- Tail mount for a quadcopter's radio gear.
- Datum: on the floor plate, midway between the two rear standoffs. X to the nose, Z up, mm.
- Standoffs at Y ±17, 6 mm over their knurls. The roof is 26 mm above the floor and must clamp them, not this piece.
- Floor and roof end 4.5 mm behind the standoffs, but within 6 mm of the centreline both are cut forward to X 8 or more. The space aft is open.
- Rear propellers sweep 254 mm circles about (−40, ±160.5).
- It holds a receiver 20 mm square and 6 to 8 mm thick, with its lead, and an SMA bulkhead socket (6.5 mm hole, 8 mm hexagon, 11 mm thread) that must not turn.
- It also holds two 3 mm antenna tubes, spread apart, and a T antenna with a 5 mm bar.
- Aerials should see the sky aft. The gear pulls with 3 N at full throttle.
- 1,000 a year.

All but the SMA socket is held by stretch, so one TPU moulding can do it without a screw of its own. Two sleeves bored 5.9 mm grip the knurls, and at 25.8 mm tall they leave the roof 0.2 mm of play.

The dome has 3 mm walls and a face sloped 45° up and aft. At its top is a tray of 19.8 × 21 × 9 mm. Claws press on the receiver's end, lips 13 mm apart keep it in, and the lead leaves through an 8.5 mm gap. Lower down, the SMA socket passes 3.5 mm of wall, and a hexagon 3 mm deep stops it turning.

The tubes push into 2.9 mm bores splayed 18°. A 2.4 GHz aerial has a live end of 31 mm, which can't be cut without detuning it, and at 33° a tube more than 23 mm out of its socket would lean over a propeller's circle. At 18° a tube that stands 31 mm out keeps 5 mm outside the circle. Each tube has to be cut to 40 mm, 9 mm of it in the bore: one that stands more than 47 mm out still reaches over the circle. Side clips with 4.8 mm bores and 2.8 mm slits snap over the T bar.

The mould opens square to the sloped face, and the soft lips strip off the tray's core. The sleeve bores stand at 45° to that opening, so two pins drawn out at their feet form them. A slide on each side of the mould forms the flanks, and the slanted tube bores are drilled afterwards. An 8 mm receiver has to stretch the lips far more than a 6 mm one, which needs a test.

The model, in FreeCAD:

```python
"""Pod. The one-piece tail mount: two sleeves and flanks, a dome with the video antenna's socket, and a tray for a satellite receiver."""

import math
import FreeCAD as App
import Part
from FreeCAD import Vector

ARM_T = 7
PLATE_T = 2
LONG_POST = 35
SHORT_POST = LONG_POST - ARM_T - PLATE_T
SMA_HOLE, SMA_AF, SMA_PANEL = 6.5, 8, 3.5  # SMA bulkhead socket with 11 mm of thread
RECEIVER = 20  # square satellite receiver, 6 to 8 thick
LEAD_IN = 0.4
REAR_POST = (-99.5, 17)
POST_D = 6
SLEEVE_D = 9
SLEEVE_BORE = POST_D - 0.1  # stretches over the knurls under about 40 N
SLEEVE_END_PLAY = 0.2  # the plates clamp the standoffs, not the sleeves
POD_H = SHORT_POST - SLEEVE_END_PLAY
POD_HALF, POD_WALL = 15.5, 3
POD_INNER = POD_HALF - POD_WALL
NOSE_AT, NOSE_R, BROW_R, FLANK_EDGE_R = -38.5, 29, 9, 2
SHOULDER_AT, POD_SLOPE = -25, 45
POD_WINDOW = [(-24, 3.5, 1.5), (-8, 3.5, 2.5), (-8, 18.5, 2), (-14, 19.5, 1.5)]
SLEEVE_BLEND = 4
SCOOP_R, SCOOP_DEPTH = 14, 3.8
SCOOP_AT = (SLEEVE_D / 2 - SCOOP_DEPTH + SCOOP_R, POD_H / 2)
ARCH = [(10, -1, 0), (10, 0, 0), (5.5, 0, 3), (3.5, 6.5, 3.5)]  # one half, as (across, up, radius)
CLIP_AT, CLIP_D, CLIP_RISE = (-32, 6), 7.8, 0.7
CLIP_BORE, CLIP_SLIT, CLIP_MOUTH = 4.8, 2.8, 4  # snaps over the 5 mm bar of a T antenna
TUBE_ROOT, TUBE_SPLAY, TUBE_L, TUBE_D = (-5.5, 14, 21.5), 18, 11, 5.8  # a tube 31 out of its socket stays 5 outside the propeller's circle
TUBE_BORE, TUBE_GRIP = 2.9, 9  # grips a 3 mm antenna tube
TUBE_THROAT, TUBE_THROAT_L = 2.2, 9  # the tube stops on it, and the aerial comes through from between the flanks
TRAY_TOP, TRAY_DEPTH, TRAY_WALL, TRAY_W = 18, 12, 1.5, 21
TRAY_L = RECEIVER - 0.2  # the claws press on the receiver's end
TRAY_FOOT = TRAY_TOP - TRAY_WALL - TRAY_L
LIP_TO, LIP_GAP = 8, 13
TRAY_LEAD_IN, LIP_RAMP = 0.8, 3  # ramps under the lips and on the claws let the receiver slide in aslant
CLAW_GAP, CLAW_GAP_FROM = 8.5, 11
RAIL_T, RAIL_H = 1.5, 4.5
SMA_AT, SMA_BOSS_D, SMA_BOSS_H = -10, 9.5, 1.6
SMA_COLLAR_D, SMA_SEAT_DEPTH = 14, 3  # the collar's hexagon keeps the socket from turning
POD_FACE = App.Placement(Vector(SHOULDER_AT, 0, POD_H), App.Rotation(Vector(0, 1, 0), -POD_SLOPE))
TUBE_WAY = (POD_FACE.Rotation * App.Rotation(Vector(1, 0, 0), -TUBE_SPLAY)).multVec(Vector(0, 0, 1))


def both_sides(places):
    return [(x, side * y) for x, y in places for side in (1, -1)]


def on_pod_face(shape):
    """Moves a shape from the origin to the dome's sloping face, with +Z out of it."""
    return shape.transformed(POD_FACE.toMatrix())


def outline(nodes):
    """A face inside nodes that run anticlockwise: corners (x, y, radius)."""
    turns = []
    for before, node, after in zip(nodes[-1:] + nodes, nodes, nodes[1:] + nodes[:1]):
        corner, radius = Vector(node[0], node[1], 0), node[2]
        back = (Vector(before[0], before[1], 0) - corner).normalize()
        ahead = (Vector(after[0], after[1], 0) - corner).normalize()
        half_angle = back.getAngle(ahead) / 2
        setback = radius / math.tan(half_angle)
        middle = corner + (back + ahead).normalize() * (radius / math.sin(half_angle) - radius)
        turns.append((corner + back * setback, middle, corner + ahead * setback))
    edges = []
    for (start, middle, end), after in zip(turns, turns[1:] + turns[:1]):
        if (end - start).Length > 1e-6:
            edges.append(Part.Arc(start, middle, end).toShape())
        edges.append(Part.makeLine(end, after[0]))
    return Part.Face(Part.Wire(edges))


def side_prism(points, y, width):
    """A prism that runs from y toward +Y, with its corners as (x, z)."""
    wire = Part.makePolygon([Vector(px, y, pz) for px, pz in points + points[:1]])
    return Part.Face(wire).extrude(Vector(0, width, 0))


def lead_in_bore(r, length):
    """The tool for a hole that runs up from the origin, with a lead-in at its foot."""
    profile = Part.makePolygon([Vector(0, 0, 0), Vector(r + LEAD_IN, 0, 0), Vector(r, 0, LEAD_IN),
                                Vector(r, 0, length), Vector(0, 0, length), Vector(0, 0, 0)])
    return Part.Face(profile).revolve(Vector(0, 0, 0), Vector(0, 0, 1), 360)


def sleeve_bore(length):
    """Grips a standoff's knurls; its lead-in is at the foot, which goes on first."""
    return lead_in_bore(SLEEVE_BORE / 2, length)


def pod_body(inset=0):
    """The pod's dome, solid; with an inset, the room under it, which is open above, below and in front."""
    r, half = NOSE_R - inset, POD_HALF - inset
    corner = NOSE_AT + NOSE_R - math.sqrt(r ** 2 - half ** 2)
    nose = Part.Arc(Vector(corner, half, -inset), Vector(NOSE_AT + inset, 0, -inset), Vector(corner, -half, -inset)).toShape()
    sides = Part.makePolygon([Vector(corner, -half, -inset), Vector(0, -half, -inset),
                              Vector(0, half, -inset), Vector(corner, half, -inset)])
    body = Part.Face(Part.Wire([nose] + sides.Edges)).extrude(Vector(0, 0, POD_H + 2 * inset))
    body = body.cut(on_pod_face(Part.makeBox(100, 100, 100, Vector(-50, -50, -inset))))
    body = body.makeFillet(BROW_R - inset, [e for e in body.Edges if isinstance(e.Curve, Part.Ellipse)])
    if not inset:
        flank_edges = [e for e in body.Edges if abs(e.CenterOfMass.y) > POD_HALF - 0.01
                       and e.CenterOfMass.x < SHOULDER_AT and e.CenterOfMass.z > 1]
        body = body.makeFillet(FLANK_EDGE_R, flank_edges)
    return body


def sleeve_plan():
    """The sleeves' outline, blended into the flanks."""
    r, back = SLEEVE_D / 2, -2 * SLEEVE_D
    blend_y = POD_HALF + SLEEVE_BLEND
    blend_x = -math.sqrt((r + SLEEVE_BLEND) ** 2 - (blend_y - REAR_POST[1]) ** 2)
    inner = REAR_POST[1] - r
    halves = []
    for side in (1, -1):
        post = Vector(0, side * REAR_POST[1], 0)
        blend = Vector(blend_x, side * blend_y, 0)
        way = (post - blend).normalize()
        touch = blend + way * SLEEVE_BLEND
        middle = blend + (way + Vector(0, -side, 0)).normalize() * SLEEVE_BLEND
        foot = Vector(blend_x, side * POD_HALF, 0)
        halves.append([Part.Arc(Vector(0, side * inner, 0), post + Vector(r, 0, 0), touch).toShape(),
                       Part.Arc(touch, middle, foot).toShape(),
                       Part.makeLine(foot, Vector(back, side * POD_HALF, 0))])
    rear = Part.makeLine(Vector(0, -inner, 0), Vector(0, inner, 0))
    front = Part.makeLine(Vector(back, POD_HALF, 0), Vector(back, -POD_HALF, 0))
    return Part.Face(Part.Wire([rear] + halves[0] + [front] + halves[1][::-1]))


def clip_keyhole():
    """The T antenna's clip: a bore, and a slit that flares toward the lower edge."""
    (x, z), slit, mouth = CLIP_AT, CLIP_SLIT / 2, CLIP_MOUTH / 2
    flare = side_prism([(x - slit, z), (x - slit, z / 2), (x - mouth, 0), (x + mouth, 0), (x + slit, z / 2), (x + slit, z)],
                       -2 * POD_HALF, 4 * POD_HALF)
    return [flare, Part.makeCylinder(CLIP_BORE / 2, 4 * POD_HALF, Vector(x, -2 * POD_HALF, z), Vector(0, 1, 0))]


def tube_planes():
    """At the root of each antenna tube's socket, with +Z along the tube."""
    x, y, z = TUBE_ROOT
    return [App.Placement(Vector(x, side * y, z),
                          App.Rotation(Vector(0, 0, 1), Vector(TUBE_WAY.x, side * TUBE_WAY.y, TUBE_WAY.z)))
            for side in (1, -1)]


posts = both_sides([(0, REAR_POST[1])])
floor, claw = TRAY_WALL - TRAY_DEPTH, TRAY_FOOT + TRAY_L
pod = pod_body().fuse(sleeve_plan().extrude(Vector(0, 0, POD_H))).removeSplitter()
window = outline(POD_WINDOW).rotated(Vector(0, 0, 0), Vector(1, 0, 0), 90)
window = window.translated(Vector(0, -2 * POD_HALF, 0)).extrude(Vector(0, 4 * POD_HALF, 0))
scoop = Part.makeCylinder(SCOOP_R, 4 * POD_HALF, Vector(SCOOP_AT[0], -2 * POD_HALF, SCOOP_AT[1]), Vector(0, 1, 0))
pod = pod.cut([window, scoop])

# The rims of the T antenna's clips, the sockets for two antenna tubes, and the room under the dome
rim_end = POD_HALF + CLIP_RISE
rims = Part.makeCylinder(CLIP_D / 2, 2 * rim_end, Vector(CLIP_AT[0], -rim_end, CLIP_AT[1]), Vector(0, 1, 0))
tubes = [Part.makeCylinder(TUBE_D / 2, TUBE_L).transformed(plane.toMatrix()) for plane in tube_planes()]
pod = pod.fuse([rims] + tubes).removeSplitter()
pod = pod.cut(pod_body(POD_WALL)).removeSplitter()

# The tray: its soft lips and claws stretch over the receiver, whose lead leaves between the claws
tray = Part.makeBox(TRAY_L + 2 * TRAY_WALL, 2 * POD_INNER, TRAY_DEPTH,
                    Vector(TRAY_FOOT - TRAY_WALL, -POD_INNER, -TRAY_DEPTH))
pod = pod.fuse(on_pod_face(tray)).removeSplitter()
room = side_prism([(TRAY_FOOT, floor), (claw, floor), (claw, -TRAY_WALL - TRAY_LEAD_IN), (claw + TRAY_LEAD_IN, -TRAY_WALL),
                   (LIP_TO, TRAY_LEAD_IN - TRAY_WALL), (LIP_TO - LIP_RAMP, -TRAY_WALL), (TRAY_FOOT, -TRAY_WALL)],
                  -TRAY_W / 2, TRAY_W)
pod = pod.cut(on_pod_face(room))
above_lips = Part.makeBox(TRAY_L, 2 * POD_INNER, TRAY_WALL, Vector(LIP_TO, -POD_INNER, -TRAY_WALL))
between_lips = outline([(TRAY_FOOT, -LIP_GAP / 2, TRAY_WALL), (claw, -LIP_GAP / 2, TRAY_WALL),
                        (claw, LIP_GAP / 2, TRAY_WALL), (TRAY_FOOT, LIP_GAP / 2, TRAY_WALL)]).extrude(Vector(0, 0, -TRAY_WALL))
pod = pod.cut(on_pod_face(above_lips)).cut(on_pod_face(between_lips))
claw_gap = Part.makeBox(TRAY_L, CLAW_GAP, TRAY_DEPTH, Vector(CLAW_GAP_FROM, -CLAW_GAP / 2, -TRAY_DEPTH))
pod = pod.cut(on_pod_face(claw_gap)).removeSplitter()
rail = [(TRAY_TOP, -TRAY_DEPTH), (TRAY_FOOT, -TRAY_DEPTH),
        (TRAY_FOOT + RAIL_H, -TRAY_DEPTH - RAIL_H), (TRAY_TOP - RAIL_H, -TRAY_DEPTH - RAIL_H)]
rails = [on_pod_face(side_prism(rail, y, RAIL_T)) for y in (CLAW_GAP / 2, -CLAW_GAP / 2 - RAIL_T)]
pod = pod.fuse(rails).removeSplitter()

# The SMA socket's boss, and behind it the collar with the seat for its hexagon
seat = SMA_BOSS_H - SMA_PANEL
collar = Part.makeCylinder(SMA_COLLAR_D / 2, SMA_SEAT_DEPTH, Vector(SMA_AT, 0, seat - SMA_SEAT_DEPTH))
collar = collar.cut(Part.makeBox(SMA_COLLAR_D, 2 * SMA_COLLAR_D, 3 * SMA_SEAT_DEPTH,
                                 Vector(TRAY_FOOT, -SMA_COLLAR_D, seat - 2 * SMA_SEAT_DEPTH)))
boss = Part.makeCylinder(SMA_BOSS_D / 2, SMA_PANEL, Vector(SMA_AT, 0, seat))
boss = boss.makeFillet(LEAD_IN, [e for e in boss.Edges if e.CenterOfMass.z > SMA_BOSS_H - 0.01])
pod = pod.fuse(on_pod_face(collar)).removeSplitter()
pod = pod.fuse(on_pod_face(boss)).removeSplitter()
corner_r = SMA_AF / 2 / math.cos(math.radians(30))
corners = [Vector(SMA_AT + corner_r * math.cos(math.radians(a)), corner_r * math.sin(math.radians(a)), seat)
           for a in range(30, 390, 60)]
hexagon = Part.Face(Part.makePolygon(corners + corners[:1]))
pod = pod.cut(on_pod_face(hexagon.extrude(Vector(0, 0, -SMA_SEAT_DEPTH))))
downward = App.Rotation(Vector(1, 0, 0), 180)
sma_hole = lead_in_bore(SMA_HOLE / 2, SMA_PANEL)
pod = pod.cut(sma_hole.transformed((POD_FACE * App.Placement(Vector(SMA_AT, 0, SMA_BOSS_H), downward)).toMatrix()))

# The clips run right across; the arch in the chin clears the T antenna's hub
pod = pod.cut(clip_keyhole())
arch = outline(ARCH + [(-y, z, radius) for y, z, radius in reversed(ARCH)])
arch = arch.rotated(Vector(0, 0, 0), Vector(1, 1, 1), 120).translated(Vector(CLIP_AT[0], 0, 0))
pod = pod.cut(arch.extrude(Vector(-CLIP_D, 0, 0)))

# The bores of the tube sockets and of the sleeves
for plane in tube_planes():
    throat = Part.makeCylinder(TUBE_THROAT / 2, 2 * TUBE_THROAT_L, Vector(0, 0, -TUBE_THROAT_L))
    pod = pod.cut(throat.transformed(plane.toMatrix()))
    grip = lead_in_bore(TUBE_BORE / 2, TUBE_GRIP)
    pod = pod.cut(grip.transformed((plane * App.Placement(Vector(0, 0, TUBE_L), downward)).toMatrix()))
bore = sleeve_bore(POD_H)
for x, y in posts:
    pod = pod.cut(bore.translated(Vector(x, y, 0)))

result = pod.removeSplitter()
Part.show(result)
```
